Mounting plate for the electrics in a vehicle's rear cabinet, wired on the bench and then put in as one. x counts from the cabinet's middle, z from the rail top. All screws are M5.

- Charger, 4.2 kg: x = -290 and 30, z = 335 and 475.
- Braking resistor, 0.8 kg, hot in use: x = 280, z = 302 and 502.
- Access point and input module, 0.7 kg together: x = 78 and 202, at z = 455 and 335.
- The cabinet's back wall offers screws with 10 mm spacers at x = ±320, z = 305 and 513.
- The charger is fed with 400 V. The back wall is painted, and has an M6 earth stud at x = 360, z = 262.
- Inside, the cabinet reaches x = ±415, from z = 209 to 543.
- Looms enter the back wall through 30 mm holes at x = ±381, z = 310, and leads through 16 mm holes at x = ±278, z = 246. All must stay free.
- 350 a year; the vehicle brakes and shakes.

The units' screws should hold without nuts, because nobody can reach behind the plate once it is in. A 5 mm plate gives M5 six turns of thread, so all ten unit holes are tapped straight into it. At 5.7 kg of equipment, strength isn't in question.

The cable holes bound the plate. Its sides end at x = ±345, 21 mm short of the looms' holes, and its lower edge at z = 280 clears the leads. That leaves 690 x 245 mm, with four 5.5 mm holes for the wall's screws.

The plate is S235, laser-cut flat, with 6 mm corner radii so that it doesn't snag cables on its way in. It is zinc plated and not painted: zinc conducts, so the metal feet of charger and resistor have contact with the plate, and the resistor's heat spreads into it.

The plate has an earth point of its own. Without it nothing would earth the plate reliably: spacers and screw heads bear on the wall's paint, and the charger's earth is lost to the plate when the charger is taken out. So an eleventh M5 thread, at x = 330, z = 340, takes a 2.5 mm² earth lead to the wall's stud, 84 mm away. The lead is screwed on from the front once the plate is in, and its lug bears on bare zinc.

CAD program (FreeCAD, mm):

```python
"""Rear backplate, drawn flat: y is the height above the rail top, and the units stand on the face at z = 5."""

import FreeCAD as App
import Part
from FreeCAD import Vector

CLEAR = {3: 3.4, 4: 4.5, 5: 5.5, 6: 6.6, 8: 9, 10: 11, 12: 13.5, 14: 16}
PLATE_T = 5
REAR_PLATE = (-345, 345, 280, 525)
CHARGER, CHARGER_SCREWS = (-130, 405), [(x, y) for x in (-160, 160) for y in (-70, 70)]
RESISTOR, RESISTOR_SCREWS = (280, 402), [(0, -100), (0, 100)]
ACCESS_POINT, REMOTE_IO, ACCESS_SCREWS = (140, 455), (140, 335), [(-62, 0), (62, 0)]
PLATE_EARTH = (330, 340)  # M5 thread for the earth lead to the wall's stud


def holes(shape, d, places, depth=50):
    """Holes that reach depth to either side of their places."""
    return shape.cut([Part.makeCylinder(d / 2, 2 * depth, Vector(x, y, -depth)) for x, y in places])


def corners(u0, u1, v0, v1):
    return [(u0, v0), (u1, v0), (u1, v1), (u0, v1)]


def moved(points, origin):
    return [(origin[0] + u, origin[1] + v) for u, v in points]


def plate_screws(x0, x1, z0, z1):
    return corners(x0 + 25, x1 - 25, z0 + 25, z1 - 12)


REAR_PLATE_SCREWS = (moved(CHARGER_SCREWS, CHARGER) + moved(RESISTOR_SCREWS, RESISTOR)
                     + moved(ACCESS_SCREWS, ACCESS_POINT) + moved(ACCESS_SCREWS, REMOTE_IO))


def backplate(size, screws):
    x0, x1, y0, y1 = size
    plate = Part.makeBox(x1 - x0, y1 - y0, PLATE_T, Vector(x0, y0, 0))
    upright = [e for e in plate.Edges if abs(e.Vertexes[0].Z - e.Vertexes[1].Z) > PLATE_T / 2]
    plate = plate.makeFillet(6, upright)
    plate = holes(plate, CLEAR[5], plate_screws(*size))
    return holes(plate, 5, screws)


def make_rear_backplate():
    return backplate(REAR_PLATE, REAR_PLATE_SCREWS + [PLATE_EARTH])


result = make_rear_backplate()
Part.show(result)
```
